- One of two parallel links that tow a floor robot's squeegee. The second is the same piece turned over; their pivots lie 46 mm apart in height.
- Datum: front pivot. The rear pivot is 265 mm behind.
- At each pivot: a block 50 mm wide, with a 10 mm shoulder screw from each side in a flanged bush, 12 mm outside. Allow 1.5 mm a side for the flange.
- A lift cable pulls the upper link up at 190 mm, on the centreline; its end needs a 6.6 mm hole.
- Motion: 5° up, 7° down.
- Loads: up to 2,500 N in the cable if the squeegee is caught, and 300 N sideways at the rear pivot. Fixed stops meet the upper link's flanks at 60 to 75 mm.
- Dirty water. 800 a year.

Towing alone would need only two flat bars, but the squeegee also pushes sideways and the cable needs something to pull on. So each link is a channel: 6 mm S235, laser cut, folded, its bores finished in a drill jig, then powder coated.

Inside it is 53 mm wide, which is the block and two bush flanges. The ears are 30 mm high at the pivots, so two links 46 mm apart leave 16 mm between them. The web joins the flanks between 52 and 213 mm and carries the cable's hole.

With the front block held fast, a sideways 300 N gives 80 N m at the front pivot. The flanks, 59 mm apart, take it as 1.35 kN each; beside the 12 mm bore that is 13 MPa. But the block swings freely about a pin 45 mm ahead of that pivot, until the link meets a stop. The stop, on average 67.5 mm behind the pivot, then takes 300 × 310 / 112.5 = 827 N, and the front pivot 527 N. Between web and pivot this bends the flanks flatwise: on 52 mm it is 27.4 N m, and if the play leaves it all to one flank of 30 × 6 mm, that is 152 MPa. A caught squeegee loads the rear pivot with 2,500 × 190 / 265 = 1,790 N. Where the web ends, 52 mm ahead of it, that bends two flanks of 6 × 30 mm with 93 N m, or 52 MPa. The web works harder: 2,500 N in the middle of its 59 mm span bends it with 37 N m. Counting 23 mm of it to each side of the cable, as far as its rear end, less the hole, that is 156 MPa. S235 yields at 235 MPa, so the link holds. The flat flanks also give the swing stops a face to meet.

CAD program (build123d, mm):

```python
"""Trailing link."""

import math
from build123d import *

LINK_T = 6
PIVOT_GAP = 1.5
BLOCK_W = 50
TRAIL_Y = 810
TRAIL = 265
HOIST_Y = 1000
ADD, CUT, KEEP = Mode.ADD, Mode.SUBTRACT, Mode.INTERSECT
LEFT = (1, 0, 0)


def sin(degrees):
    return math.sin(math.radians(degrees))


def cos(degrees):
    return math.cos(math.radians(degrees))


def side(x):
    return Plane.YZ.offset(x)


def seat(point, way):
    """The place of a fastener: its z axis points out of the face that it bears on."""
    return Plane(origin=point, z_dir=way).location


def sunk(seats, depth):
    return [at * Pos(0, 0, -depth) for at in seats]


def blended(corners, radii, closed):
    """Lines and arcs through corners, each rounded to its radius."""
    stops = []
    for k, (corner, r) in enumerate(zip(corners, radii)):
        if not r:
            stops.append([corner])
            continue
        a, b = (corners[k - 1] - corner).normalized(), (corners[(k + 1) % len(corners)] - corner).normalized()
        half = a.get_angle(b) / 2
        stops.append([corner + a * r * cos(half) / sin(half), corner + (a + b).normalized() * (r / sin(half) - r), corner + b * r * cos(half) / sin(half)])
    edges = []
    for k, stop in enumerate(stops):
        if len(stop) == 3:
            edges.append(Edge.make_three_point_arc(*stop))
        following = stops[(k + 1) % len(stops)][0]
        if (closed or k + 1 < len(stops)) and (following - stop[-1]).length > 1e-6:
            edges.append(Edge.make_line(stop[-1], following))
    return edges


def outline(points):
    face = Face(Wire(blended([Vector(*p[:2]) for p in points], [p[2] if len(p) > 2 else 0 for p in points], True)))
    return face if face.normal_at().Z > 0 else -face


def beside(path, gap, closed=False):
    """The corners of a path, moved by gap to its left."""
    corners, out = [Vector(*p[:2]) for p in path], []
    for k, corner in enumerate(corners):
        a = corner - corners[k - 1] if k or closed else corners[1] - corner
        b = corners[(k + 1) % len(corners)] - corner if k + 1 < len(corners) or closed else a
        a, b = (Vector(-v.Y, v.X).normalized() for v in (a, b))
        moved = corner + (a + b) * (gap / (1 + a.dot(b)))
        out.append((moved.X, moved.Y, a.cross(b).Z))
    return out


def folded(path, t, r):
    """The section of a bent sheet: path is one face, the thickness lies to its left, r is the inside radius."""
    far = beside(path, t)
    radii = [(0, 0) if abs(turn) < 1e-9 else (r + t, r) if turn > 0 else (r, r + t) for _, _, turn in far]
    return [(*p, a) for p, (a, _) in zip(path, radii)] + [(u, v, b) for (u, v, _), (_, b) in zip(far, radii)][::-1]


def pad(plane, points, depth, mode=ADD):
    extrude(plane * outline(points), abs(depth), dir=plane.z_dir * math.copysign(1, depth), mode=mode)


def peg(seats, d, z0, z1, mode=ADD):
    with Locations(*sunk(seats, -(z0 + z1) / 2)):
        Cylinder(d / 2, abs(z1 - z0), mode=mode)


def drill(seats, d, depth, above=1):
    peg(seats, d, -depth, above, CUT)


TRAIL_HALF = BLOCK_W / 2 + PIVOT_GAP + LINK_T


def channel_link(half, length, inner_r=8):
    """Two bushed ears joined by a web that keeps clear of both pivots."""
    ear, web, free = 15, 32, 52
    with BuildPart() as link:
        pad(Plane.XZ.offset(-length - ear), folded([(half, -ear), (half, web), (-half, web), (-half, -ear)], LINK_T, inner_r), length + 2 * ear)
        pad(side(-half), [(-ear, -ear, ear), (length + ear, -ear, ear), (length + ear, ear, ear), (length - free, ear), (length - free, web), (free, web), (free, ear), (-ear, ear, ear)], 2 * half, KEEP)
        peg([seat((0, u, 0), LEFT) for u in (0, length)], 12, -half, half, CUT)
    return link.part


with BuildPart() as link:
    add(channel_link(TRAIL_HALF, TRAIL))
    drill([Pos(0, HOIST_Y - TRAIL_Y, 32)], 6.6, 7)  # for the lift cable's nipple

result = link.part
```
